A sensor board reads the angle of a lunar arm's base joint from magnets on a turning rod. This piece carries those magnets. Heights are from the board's face, in mm.

1. Rod: 3 mm, ending at 4.3, with a flat 1 mm from its axis. The piece must keep its angle on the rod.
2. Angle magnet: 6 x 2, on the axis, with its face at 1.8.
3. Two limit magnets: 2 x 2, at 7.5 mm radius, with their faces at 1.8. They lie 8 and 172 degrees anticlockwise from the direction that the flat faces, seen from the rod's side.
4. It turns in a 23 mm bore that ends at 7.3.
5. It must not disturb the magnets' fields.
6. Load: its own weight in launch vibration. Temperature -40 to 60 °C.

Two a year are enough.

Steel would draw the field away from the sensor, so this is aluminium, turned as a disc 19 mm across and 4.9 mm thick. That leaves 2 mm all round in the bore and 0.6 mm above.

The angle magnet sits in a 6.1 mm pocket, 2 mm deep, flush with the lower face. From the other side comes a D-shaped socket for the rod. Its flat sets the angle, so the disc can't be bonded on wrongly turned. A small end mill would leave a 0.55 mm radius in plain corners, and the sharp edges on both sides of the rod's flat would foul it by 0.05 mm, so the rod wouldn't go in. Each corner therefore has a round relief of that radius, centred 0.55 mm from the axis toward the flat and 1.15 mm to the side. It clears the rod's edge by 0.1 mm, and 1.7 mm of the socket's flat stays between the two. A 0.5 mm web stays between magnet and rod, and gives both a stop.

The limit magnets go into two 2.1 mm pockets, drilled at 8 and 172 degrees. About 0.95 mm of metal remains outside them. Adhesive holds rod and magnets, since there is no room for screws and the load is tiny.

CAD program (CadQuery, mm):

```python
"""Azimuth magnet carrier. The board's face lies at z = -17.8, and the rod's flat faces +x."""

from math import cos, radians, sin
import cadquery as cq

RANGES = {"azimuth": (-90, 90)}
EDGE = 0.2
ROD_D = 3
ROD_END = -13.5
ROD_FLAT = 1
GLUE_FIT = 0.03
CARRIER_D, CARRIER_Z, STRIKER_R, SWITCH_ANGLE = 19, (-16, -11.1), 7.5, 180
OVERTRAVEL = 8  # from a range's end to its magnet's middle. The switch trips 8 to 12 degrees before that, so by the end; from there the joint only creeps, at a tenth of its torque
SENSOR_MAGNET, STRIKER = (6, 2), (2, 2)


def polar(r, angle):
    return r * cos(radians(angle)), r * sin(radians(angle))


def strikers():
    """Where the joint's limit magnets lie, from the rod's flat."""
    (start, end), drawn = RANGES["azimuth"], -90  # the flat's direction in the housing
    limits = [start - OVERTRAVEL, end + OVERTRAVEL]
    return [polar(STRIKER_R, SWITCH_ANGLE - drawn - limit) for limit in limits]


low, high = CARRIER_Z
underside = cq.Workplane("XY", origin=(0, 0, low))

carrier = underside.circle(CARRIER_D / 2).extrude(high - low).edges("%CIRCLE").chamfer(EDGE)
sensor_pocket = underside.circle((SENSOR_MAGNET[0] + 0.1) / 2).extrude(SENSOR_MAGNET[1])

# for the rod's flatted end
socket_section = (
    cq.Sketch()
    .circle((ROD_D + GLUE_FIT) / 2)
    .push([(ROD_FLAT + GLUE_FIT / 2 + ROD_D / 2, 0)])
    .rect(ROD_D, 2 * ROD_D, mode="s")
    .reset()
    .push([(0.55, 1.15), (0.55, -1.15)])  # reliefs for the sharp edges beside the rod's flat
    .circle(0.55)
    .reset()
    .clean()
)
socket = cq.Workplane("XY", origin=(0, 0, ROD_END)).placeSketch(socket_section).extrude(high - ROD_END)

striker_pockets = underside.pushPoints(strikers()).circle((STRIKER[0] + 0.1) / 2).extrude(STRIKER[1])

result = carrier.cut(sensor_pocket).cut(socket).cut(striker_pockets)
```
